- Gives a classroom drawing robot its grip on mats and table tops; two per robot, 40,000 a year.
- Rolling diameter 42 mm. Distance travelled is counted from wheel turns, so it must not creep on its hub.
- Hub, measured from the wheel's inner face: a hollow plastic drum from 2 to 15 mm, 37.4 mm across at its inner edge and tapering outward by 1 degree a side, its wall 1.5 mm thick. Then a face ring 28 mm across, to 17.5 mm.
- The wheel turns in a recess 54 mm long. The recess runs from 1 mm inside the wheel's inner face to 19 mm outside it.
- Load: 1.2 N in driving, with 20 mN m of torque. In falls and under a leaning child, far more.
- A child's 90 N pull must not strip it off. It is fitted by hand.

Grip and a hold without glue both call for something elastic, so the tyre is moulded in TPE. Its bore is 2.2% smaller than the drum, and that stretch keeps it from creeping. Fitted, the tread grows by about 0.6 mm, which the robot's distance setting has to allow for.

Friction alone should not have to resist a child's pull. At the inner side a lip of 34 mm bore hooks 1.7 mm behind the drum's edge. At the outer side a 2.5 mm wall closes in round the face ring. The drum is held from both sides.

The tread is about 2.7 mm thick and the whole tyre 17.5 mm wide, inside the recess. Both shoulders have a 2.5 mm radius, and a fine groove runs beside the outer one. In the tool, the tyre is stripped off its core over the lip, a stretch of about 8% that TPE takes easily.

CAD program (CadQuery, mm):

```python
"""Tyre."""

import cadquery as cq

DRAFT = 1
WHEEL_D = 42
WHEEL_W = 17.5
SHOULDER_R = 2.5
TREAD_LINE = 0.5  # fine groove between the tread and its outer shoulder
HUB_FACE_D = 28
DRUM_D = 37.4
TYRE_SIDE = 2.5
TYRE_LIP = 2
TYRE_LIP_D = 34
TYRE_STRETCH = 0.022  # the bore is moulded this share under the hub's sizes; fitted, the tread grows 0.6 across


def disc(d, start, end, draft=0):
    """A disc extruded from one height up to another; with draft it narrows on the way."""
    return cq.Workplane("XY", origin=(0, 0, start)).circle(d / 2).extrude(end - start, taper=draft)


drum = disc(DRUM_D * (1 - TYRE_STRETCH), TYRE_LIP, WHEEL_W - TYRE_SIDE, DRAFT).edges(">Z").fillet(1)

tread_line = (
    cq.Workplane("XZ")
    .moveTo(WHEEL_D / 2 + 0.1, WHEEL_W - SHOULDER_R - TREAD_LINE)
    .circle(TREAD_LINE / 2 + 0.05)
    .revolve(360, (0, 0, 0), (0, 1, 0))
)

tyre = (
    disc(WHEEL_D, 0, WHEEL_W)
    .edges("%CIRCLE")
    .fillet(SHOULDER_R)
    .cut(drum)
    .cut(disc(TYRE_LIP_D, 0, TYRE_LIP))
    .cut(disc(HUB_FACE_D * (1 - TYRE_STRETCH), TYRE_LIP, WHEEL_W))
    .cut(tread_line)
)

result = tyre
```
